Close the lower end of a small air cylinder so that a dealer can open it again to change seals. Heights are in mm from the inner face of the retaining ring (DIN 472, 26 × 1.2) that holds the cap.

The cylinder's bore is 26 up to 3.6, then narrows in a cone, 30° to the axis, to 25.6, which continues to 5.7. Above that it narrows to 25. The cap must be able to go 0.2 deeper than its place, so that the ring snaps in.

A 24.6 mm piston comes down and stops on the cap at 5.3. Its underside has an opening of 9.1 in the middle. Air enters from the side through a 1.5 drilling centred at 4.8 and must reach the piston's face even when it rests on the cap.

Pressure is up to 7 bar, which puts 372 N on the ring; the piston presses with 308 N. The number is 1,000 a year.

A plain plug with one O-ring does this. It is turned from 6061 bar and anodised.

The rim is 25.92 mm in a 26 mm bore. An O-ring 23 × 1.5 sits in a groove of 23.6 mm, which leaves 1.2 mm for its cord and squeezes it by 0.3.

From 3.4 mm up the rim tapers at the same 30° as the bore. That leaves the 0.2 mm of extra depth the ring needs to snap in.

The rim ends at 4.3, and a 14 mm boss goes on to 5.3 as the stop. Its ring of contact lies outside the piston's 9.1 mm opening. The 1 mm step round it lets air spread over the piston's face from the side drilling.

To draw the cap there is an M3 thread in the middle of the outer face. It is blind, with about 1 mm of metal left above the drill point, so it cannot leak.

CAD program (CadQuery, mm):

```python
"""End cap."""

import cadquery as cq
from math import radians, tan

M3 = (3, 0.5, 2.5)
DRILL_POINT = 140
MOUTH = 0.15  # chamfer of tapped and reamed holes
SEAL_LEAD = 30  # angle of the rim's taper to the axis, the same as the bore's cone
CHAMBER_Z = 8
CAP_SEAT_D, CAP_SEAT_H = 26, 6.3
RING_Z = 1.5
BOSS_D = 14
RING_T = 1.2
CAP_Z = RING_Z + RING_T
CAP_D, CAP_H, CAP_RIM_H = CAP_SEAT_D - 0.08, CHAMBER_Z - CAP_Z, 4.3
CAP_PLAY = 0.2  # it can be pushed so far past its place, so that the ring always snaps in
CAP_CONE_Z = CAP_SEAT_H - CAP_Z - CAP_PLAY  # its cone stops in the cone below the relief
CAP_TOP_D = CAP_D - 2 * (CAP_RIM_H - CAP_CONE_Z) * tan(radians(SEAL_LEAD))
CAP_GROOVE_Z, CAP_GROOVE_D, CAP_GROOVE_W = 0.9, 23.6, 2  # for an O-ring 23 x 1.5
PULLER_THREAD, PULLER_DRILL = 3, 3.8  # blind M3, to draw the cap for a seal change


def groove(r, floor_d, z, width):
    """The four corners of a groove in a half section, from z over width."""
    return [(r, z), (floor_d / 2, z), (floor_d / 2, z + width), (r, z + width)]


def blind_hole(d, depth, drill_d, drill_depth):
    """A blind hole down from z = 0: drilled, then tapped or reamed to d, and chamfered."""
    point = drill_d / 2 / tan(radians(DRILL_POINT / 2))
    return (
        cq.Workplane("XZ")
        .polyline([
            (0, 0), (0, -drill_depth - point), (drill_d / 2, -drill_depth), (drill_d / 2, -depth),
            (d / 2, -depth), (d / 2, -MOUTH), (d / 2 + MOUTH, 0),
        ])
        .close()
        .revolve(360, (0, 0, 0), (0, 1, 0))
    )


def tapped_hole(thread, depth, drill_depth):
    return blind_hole(thread[0], depth, thread[2], drill_depth)


r, boss = CAP_D / 2, BOSS_D / 2
cap = (
    cq.Workplane("XZ")
    .polyline([
        (0, 0), (r - MOUTH, 0), (r, MOUTH), *groove(r, CAP_GROOVE_D, CAP_GROOVE_Z, CAP_GROOVE_W),
        (r, CAP_CONE_Z), (CAP_TOP_D / 2, CAP_RIM_H), (boss, CAP_RIM_H), (boss, CAP_H), (0, CAP_H),
    ])
    .close()
    .revolve(360, (0, 0, 0), (0, 1, 0))
    .cut(tapped_hole(M3, PULLER_THREAD, PULLER_DRILL).rotate((0, 0, 0), (1, 0, 0), 180))
)

result = cap
```
